This part holds one wafer, polished face down, in a shipping case. Heights are from the bench.

- **Wafer:** 50.8 ±0.38 mm across, with a 15.9 mm flat; lower edge at 8.4 mm. Touch only its outer 1 mm. A 0.2 mm tweezer blade must get under the flat. Sprung tips press the back with 3 N and sweep to 25.7 mm radius.
- **Screwed lid:** 59.2 mm across, flat land at 9.3 mm, mouth at 5.1 mm. Thread 56 mm, 60 degrees, eight starts, 12 mm lead, 54.5 mm inside its crests. Hard twisting clamps with 90 N while fingers hold this part.
- **Stacking:** it sits on a lid panel 54.2 mm across and 3.2 mm high, carrying 20 N.

The wafer must be visible from outside. Washing is at 60 °C. Make 50,000 a year, within 66 mm across.

The wafer may be touched only at its edge, so it rests on a narrow 10 degree cone in a 51.8 mm pocket. Inside the cone the floor drops at 35 degrees to a dish 2 mm below the wafer, which makes room for a tweezer blade under the flat.

Clear polycarbonate shows the wafer and stands the wash. Injection moulding suits 50,000 a year, with 1 degree of draft and a hollow underside that keeps the floor 1.5 mm thick.

The rim's top 1.2 mm is plain and 54.2 mm across, so it centres the lid inside its 54.5 mm crests. The thread runs below it, with four flats; the mould's two splits part on two of them. The foot's top is at 4.8 mm, 0.3 mm clear of the lid's mouth.

Four grips reach 30 mm radius, just proud of the lid, for the fingers. The foot's bore is 54.6 mm across and 3 mm deep, so the body sits on the panel's top and not on the shoulder round it.

The model, in CadQuery:

```python
"""Body."""

from math import asin, cos, radians, sin, sqrt, tan

import cadquery as cq

DRAFT = 1
LEAN = tan(radians(DRAFT))
WALL, PLATE = 1.2, 1.5
PLAY = 0.2
EDGE_R, CORNER_R = 0.3, 0.8
LOBES, LOBE_H, FLANK_R, CREST_R = 8, 0.7, 42, 21  # faint finger lobes round both shells
WAFER_D = 50.8
POCKET_R = (WAFER_D + 1) / 2
SEAT_Z = 8.4
SEAT_R, SEAT_SLOPE = 24.8, 10  # a narrow cone that touches only the wafer's edge
DISH_H, DISH_SLOPE = 2, 35  # the floor falls away inside the seat, so that tweezers slide under the flat
FLARE_W, FLARE_H = 0.5, 0.3  # leads wafer and tweezers into the pocket
BODY_H, SHOULDER_Z, FOOT_R = 9.3, 4.8, 28.7
RIM_R, RIM_H, RIM_EDGE_R = POCKET_R + WALL, 1.2, 0.15  # the plain top of the rim leads the cover onto the thread
FOOT_BORE_R, FOOT_DEPTH = RIM_R + PLAY, 3  # stacks round a cover's panel or an open body's rim
GRIPS_AT, GRIP_ARC, GRIP_END_R = (0, 130, 180, 310), 12, 5  # the foot bulges into two opposed pairs of grips
GRIP_R = 30
THREAD_D = 56
THREAD_Z = BODY_H - RIM_H
BREAKS, BREAK_X = 4, 27.5  # flats interrupt the body's thread; the mould's splits part on two of them


def turn(angle, x, y=0):
    """The point (x, y), turned about the origin by an angle in degrees."""
    c, s = cos(radians(angle)), sin(radians(angle))
    return (x * c - y * s, x * s + y * c)


def drafted(bottom, top, height, edge_r):
    """A solid between two outlines, with its top edge rounded."""
    solid = cq.Solid.makeLoft([bottom, top.moved(cq.Location((0, 0, height)))], True)
    return cq.Workplane(obj=solid).faces(">Z").edges().fillet(edge_r)


def lobed(radius, height, edge_r):
    """A drafted disc with faint lobes, one on +X; radius is to the flanks between them."""
    step = 360 / LOBES
    half_x, half_y = turn(step / 2, 1)
    corner_r = radius + LOBE_H
    # the flanks' centres lie beyond the axis, the crests' centres on their own side of it
    flank_c = sqrt(FLANK_R**2 - (corner_r * half_y) ** 2) - corner_r * half_x
    crest_a = asin(flank_c * half_y / (FLANK_R - CREST_R))
    crest_c = (FLANK_R - CREST_R) * cos(crest_a) - flank_c * half_x

    def outline(inset):
        r = CREST_R - inset
        x, y = crest_c + r * cos(crest_a), r * sin(crest_a)
        wire = cq.Workplane("XY").moveTo(x, -y)
        for i in range(LOBES):
            at = i * step
            wire = (
                wire.threePointArc(turn(at, crest_c + r), turn(at, x, y))
                .threePointArc(turn(at + step / 2, FLANK_R - inset - flank_c), turn(at + step, x, -y))
            )
        return wire.close().val()

    return drafted(outline(0), outline(height * LEAN), height, edge_r)


def seat_z(r):
    return SEAT_Z + (r - WAFER_D / 2) * tan(radians(SEAT_SLOPE))


def grip(inset, height):
    """One bulge of the foot, on +X; inset by a wall, the hollow in it."""
    middle_r, end = GRIP_R - GRIP_END_R, GRIP_ARC / 2

    def outline(r):
        return (
            cq.Workplane("XY")
            .moveTo(*turn(-end, middle_r + r))
            .threePointArc((middle_r + r, 0), turn(end, middle_r + r))
            .threePointArc(turn(end, middle_r, r), turn(end, middle_r - r))
            .threePointArc((middle_r - r, 0), turn(-end, middle_r - r))
            .threePointArc(turn(-end, middle_r, -r), turn(-end, middle_r + r))
            .close()
            .val()
        )

    r = GRIP_END_R - inset
    return drafted(outline(r), outline(r - height * LEAN), height, RIM_EDGE_R)


def revolved(points, *fillets):
    """A profile of (r, z) points turned about Z; each fillet is a radius and a test for its corners."""
    wire = cq.Wire.makePolygon([cq.Vector(r, 0, z) for r, z in points], close=True)
    face = cq.Face.makeFromWires(wire)
    for radius, chosen in fillets:
        face = face.fillet2D(radius, [v for v in face.Vertices() if chosen(v.X, v.Z)])
    return cq.Workplane(obj=cq.Solid.revolve(face, 360, cq.Vector(0, 0, 0), cq.Vector(0, 0, 1)))


foot, bulge, bulge_hollow = lobed(FOOT_R, SHOULDER_Z, EDGE_R), grip(0, SHOULDER_Z), grip(PLATE, FOOT_DEPTH)
floor_z, under_z = SEAT_Z - DISH_H, SEAT_Z - PLATE
floor_r = SEAT_R - (seat_z(SEAT_R) - floor_z) / tan(radians(DISH_SLOPE))
wall_r = POCKET_R - (BODY_H - SEAT_Z) * LEAN

body = foot
for at in GRIPS_AT:
    body = body.union(bulge.rotate((0, 0, 0), (0, 0, 1), at))

# thread, rim, flare, pocket, seat, dish
rim = revolved(
    [
        (0, SHOULDER_Z), (THREAD_D / 2, SHOULDER_Z), (THREAD_D / 2, THREAD_Z), (RIM_R + RIM_H * LEAN, THREAD_Z), (RIM_R, BODY_H),
        (POCKET_R + FLARE_W, BODY_H), (POCKET_R, BODY_H - FLARE_H), (wall_r, seat_z(wall_r)),
        (SEAT_R, seat_z(SEAT_R)), (floor_r, floor_z), (0, floor_z),
    ],
    (RIM_EDGE_R, lambda r, z: r >= POCKET_R and z > floor_z),
    (CORNER_R, lambda r, z: 0 < r < WAFER_D / 2),
)
body = body.union(rim)

# breaks in the thread
breaks = (
    cq.Workplane("XY", origin=(0, 0, SHOULDER_Z))
    .polarArray(BREAK_X + WALL / 2, 0, 360, BREAKS)
    .rect(WALL, RIM_R)
    .extrude(BODY_H)
)
body = body.cut(breaks)

# the underside follows the dish
hollow = revolved(
    [
        (0, 0), (FOOT_BORE_R + FOOT_DEPTH * LEAN, 0), (FOOT_BORE_R, FOOT_DEPTH), (POCKET_R + (under_z - FOOT_DEPTH) * LEAN, FOOT_DEPTH),
        (POCKET_R, under_z), (SEAT_R + EDGE_R, under_z), (floor_r + EDGE_R, floor_z - PLATE), (0, floor_z - PLATE),
    ],
    (EDGE_R, lambda r, z: r > 0 and z > 0),
)
body = body.cut(hollow)
for at in GRIPS_AT:
    body = body.cut(bulge_hollow.rotate((0, 0, 0), (0, 0, 1), at))

result = body
```
